The polished rod of a gas spring on a robot's shoulder needs a guard against wood dust and knocks. The guard is a steel tube, 76 mm outside with a 3 mm wall, that travels with the rod and passes over the spring's 64 mm barrel. Design the piece that centres this tube on the rod and closes its end. It sits on the rod's 24 mm threaded stud, in the 20 mm between the rod's 40 mm shoulder and the flat face of the eye that the stud screws into. The spring's thrust, up to 29 kN, passes through it. One is needed for each of 300 robots a year.

The piece looks like a cover but stands in the line of thrust, so it is solid steel, 20 mm long, and fills the gap exactly. The rod's 40 mm shoulder bears on a ring round the 24.5 mm hole. Allowing for the chamfer, 720 mm² remain, and 29 kN gives 40 MPa. S235 takes that and welds easily to the guard.

Outside it has two steps. A rim, 76 mm across and 6 thick, matches the tube's outside. A spigot of 69.8 mm enters the tube's 70 mm bore for 14 mm and centres it. The rim's flat shoulder sets it straight, which matters because the tube clears the barrel by only 3 mm all round. The spigot alone can't do that: its 0.2 mm of play over 14 mm would let the far end of the 335 mm tube swing nearly 5 mm. So the tube's end is cut square within 0.3 mm, which is 1.3 mm at the far end, and is held hard against the shoulder for welding. The 0.8 mm chamfer on the rim leaves a small groove for the weld.

All of this is turned from bar.

CAD program (build123d, mm):

```python
"""Guard cap."""

from collections import namedtuple
from build123d import *

Turned = namedtuple("Turned", "outside bore tapers", defaults=((), ()))
LEAD_IN = 0.8
SEAL_TAPER = (2.3, 4)  # high, long: leads a shaft into a lip seal, ISO 6194


def length(piece):
    return piece.outside[-1][1]


GUARD_TUBE = (76, 3)
GUARD_CAP = Turned([(GUARD_TUBE[0], 6), (GUARD_TUBE[0] - 2 * GUARD_TUBE[1] - 0.2, 20)], [(24.5, 20)])


def tap_drill(holes):
    """Diameter and depth of the drill that goes before the tap."""
    d = holes.d - holes.pitch
    return round(d + 0.01, 1) if d < 13 else round(2 * d) / 2, holes.depth + 2 * holes.pitch * holes.blind


def places(holes):
    return [holes.face.location * Pos(*spot) for spot in holes.spots]


def drill(*patterns):
    """Sinks the holes into the part that is being built."""
    tools = []
    for holes in patterns:
        d, depth = tap_drill(holes) if holes.pitch else (holes.d, holes.depth)
        mouth = [(holes.sunk / 2, 0), (holes.d / 2, (holes.d - holes.sunk) / 2)] if holes.sunk else [(holes.d / 2, 0)]
        half = [(0, 0), *mouth, (holes.d / 2, -holes.depth)]
        if holes.pitch and holes.blind:
            half += [(d / 2, -holes.depth), (d / 2, -depth)]
        half.append((0, -depth - 0.3 * d * holes.blind))
        tool = Solid.revolve(Face(Wire.make_polygon([(r, 0, z) for r, z in half])), 360, Axis.Z)
        tools += [place * tool for place in places(holes)]
    add(tools, mode=Mode.SUBTRACT)


def contour(steps, way, tapers=()):
    """Points (radius, z) along stepped diameters, with a lead-in on every outer corner. way: 1 outside, -1 in a bore."""
    points, z0 = [], 0
    for k, (d, z1) in enumerate(steps):
        for z, inward, other in ((z0, 1, k - 1), (z1, -1, k + 1)):
            rise = way * (d - steps[other][0]) / 2 if 0 <= other < len(steps) else LEAD_IN
            high, long = SEAL_TAPER if z in tapers and way > 0 else (LEAD_IN, LEAD_IN)
            corner = [(d / 2 - way * high, z), (d / 2, z + inward * long)] if d and rise >= LEAD_IN else [(d / 2, z)]
            points += corner[::inward]
        z0 = z1
    return points


def turned(piece, *holes):
    with BuildPart() as part:
        with BuildSketch(Plane.XZ):
            Polygon(*contour(piece.outside, 1, piece.tapers), *contour(piece.bore or [(0, length(piece))], -1)[::-1], align=None)
        revolve(axis=Axis.Z)
        if holes:
            drill(*holes)
    return part.part


result = turned(GUARD_CAP)
```
